Two of these members join the left and right track frames of a mower, whose inner faces stand 690 mm apart, and carry the electrical box; that makes 600 a year. The box floor lies 295 mm above the ground, while a mowing deck can rise underneath to 259 mm. Two hanger plates stand on the deck, 226 mm to each side of the middle; with the deck that high, their rear ends reach up to about 271 mm, and 2.5 mm astern of the forward member's front face. On the more heavily loaded member, the forward one, two 30 mm square posts stand 258 mm to each side of the middle and press down with 840 N each, shocks included, and 765 N is allowed for the box, spread along the length; rain and wet grass reach all of it.

Only 36 mm lie between the deck's highest position and the box floor, so the member must be flat. A 50 x 25 x 2.5 mm rectangular tube in S235, laid on its wide side, leaves 11 mm over the deck's plate. Stood on edge it would reach down to 245 mm and be struck. Even laid flat, the forward tube's rounded front edge clears the hangers' rounded ends by only 0.5 mm, which play in the lift can use up. The hangers must end 10 mm sooner before the mower is made; with the deck at its highest they then pass 7.5 mm ahead of the tube.

Taken as simply supported, the posts give 840 N x 87 mm = 73 N m and the box 765 N x 690 / 8 = 66 N m. At the vent hole in its middle the flat tube keeps a modulus of about 2,500 mm³, so the stress is 56 MPa, well inside S235. The 50 mm width also gives the posts a full seat.

It is sawn square to 690 mm and welded between the frames, which close both ends. One 4 mm hole in the middle of the lower wall lets gas out during welding and water out afterwards. Powder coat goes on after welding.

CAD program (CadQuery, mm):

```python
"""Cross tube. x runs along it and z up; the origin is its centre, 282.5 mm above the ground."""

import cadquery as cq

TRACK_X = 395
LONG_SLEEVE = 42
FRAME_T = 8
FRAME_OUT = TRACK_X - LONG_SLEEVE
FRAME_IN = FRAME_OUT - FRAME_T
BEAM_W = 25
BEAM_H = 50
WALL = 2.5
TUBE_CORNER = 4
VENT_D = 4


def rounded_bar(w, h, corner):
    return cq.Workplane("XY").box(2 * FRAME_IN, w, h).edges("|X").fillet(corner)


def tube(w, h, wall=WALL):
    bore = rounded_bar(w - 2 * wall, h - 2 * wall, TUBE_CORNER - wall)
    return rounded_bar(w, h, TUBE_CORNER).cut(bore)


vent = cq.Workplane("XY").circle(VENT_D / 2).extrude(-BEAM_W)

result = tube(BEAM_H, BEAM_W).cut(vent)
```
